Eight soft pads in each drone take up the play round two 4 kg battery packs, which slide past most of them on the way in. Every pad is bonded into a seat 25 mm long and 20 to 21 mm wide, and packs that slide past do so along the seat's length; from the seat's floor to the face of a nominal pack is 11.5 mm, and pack sizes scatter by 2 mm either way. The pad must still touch the smallest pack and let the largest one in without being torn out. Rain and summer heat in a van are normal, and the yearly need is 1,600.

The smallest pack leaves 13.5 mm from seat floor to face, so the pad is 14 mm high. It is then squeezed 0.5 mm by the smallest pack, 2.5 mm by a nominal one and 4.5 mm by the largest, at most a third of its height. Foam can do that; solid rubber would jam the pack.

Not every foam will do. Open cells soak up rain, and many foams stay partly flat after a hot day under load. The smallest pack leaves only 0.5 mm to lose, so after the largest one's 4.5 mm the lasting set may be 11% of the squeeze at most. The sheet is therefore closed-cell silicone foam, bought with a stated compression set at 70 °C of 10% of the squeeze or less, which is 0.45 mm here. Many foam data sheets count the set on the full thickness instead, after squeezing it by half; there the limit is 5%. It is bonded in with silicone adhesive, since other glues hardly hold on it, after the laser's dust is wiped off.

A square edge would catch the pack's front. Both ends therefore slope over the top 4.5 mm, exactly the greatest squeeze, from 24 mm at the base to an 8 mm crown. The slope is about 29 degrees, and being the same at both ends it lets the pad go in either way round.

The whole shape is one outline, cut from 20 mm foam sheet by laser. The sheet's thickness becomes the pad's width and suits the seat. The straight lower 9.5 mm gives the seat's walls something to hold.

The part in build123d (millimetres):

```python
"""Pack pad."""

import math
from collections import defaultdict
from build123d import *

PAD_L = 24
PAD_H = 14
PAD_T = 20
PITCH = {2.5: 0.45, 3: 0.5, 4: 0.7, 5: 0.8}
CUT = Mode.SUBTRACT


def both_sides(points):
    """A half outline, and its mirror image about the sketch's upright axis."""
    return points + [(-p[0], *p[1:]) for p in reversed(points) if p[0]]


def outline(points, plane=Plane.XY):
    """A closed sketch through (u, v) or (u, v, corner radius)."""
    ends = []
    for before, here, after in zip(points[-1:] + points, points, points[1:] + points[:1]):
        corner = Vector(here[:2])
        back, on = (Vector(before[:2]) - corner).normalized(), (Vector(after[:2]) - corner).normalized()
        reach = here[2] / math.tan(math.radians(back.get_angle(on) / 2)) if len(here) > 2 else 0
        ends.append((corner + back * reach, corner + on * reach, -back))
    with BuildSketch(plane) as sketch:
        with BuildLine():
            for (start, end, heading), following in zip(ends, ends[1:] + ends[:1]):
                if (end - start).length:
                    TangentArc(start, end, tangent=heading)
                Line(end, following[0])
        make_face()
    return sketch.sketch


def prism(axis, start, end, points, mode=Mode.ADD):
    """Extrudes an outline along X (points are y, z), Y (x, z) or Z (x, y)."""
    plane = {"X": Plane.YZ.offset(start), "Y": Plane.XZ.offset(-start), "Z": Plane.XY.offset(start)}[axis]
    extrude(outline(points, plane), end - start, dir=[float(axis == a) for a in "XYZ"], mode=mode)


def lathe(points, mode=Mode.ADD):
    """Revolves an outline of (radius, z) about Z."""
    revolve(outline(points, Plane.XZ), Axis.Z, mode=mode)


def cut_holes(holes):
    """Cuts a table of holes: like ones together, with core drill, drill point and countersink where they have them."""
    alike = defaultdict(list)
    for h in holes:
        alike[h["d"], h["depth"], h.get("core", 0), h.get("blind"), h.get("sink")].append(Plane(h["at"], z_dir=h["along"]))
    for (d, depth, core, blind, sink), planes in alike.items():
        r, end = ((d - PITCH[d]) / 2, core) if core > depth else (d / 2, depth)
        mouth = [(sink / 2, 0), (d / 2, (sink - d) / 2)] if sink else [(d / 2, 0)]
        step = [(r, depth), (r, core)] if core > depth else []
        with BuildPart(mode=Mode.PRIVATE) as tool:
            lathe([(0, 0), *mouth, (d / 2, depth), *step, (0, end + (0.6 * r if blind else 0))])
        with Locations(*planes):
            add(tool.part, mode=CUT)


points = both_sides([(PAD_L / 2, 0), (PAD_L / 2, PAD_H - 4.5), (4, PAD_H)])
holes = []
thickness = PAD_T
windows = ()

with BuildPart() as part:
    prism("Z", 0, thickness, points)
    for window in windows:
        prism("Z", 0, thickness, window, CUT)
    cut_holes(holes)

result = part.part
```
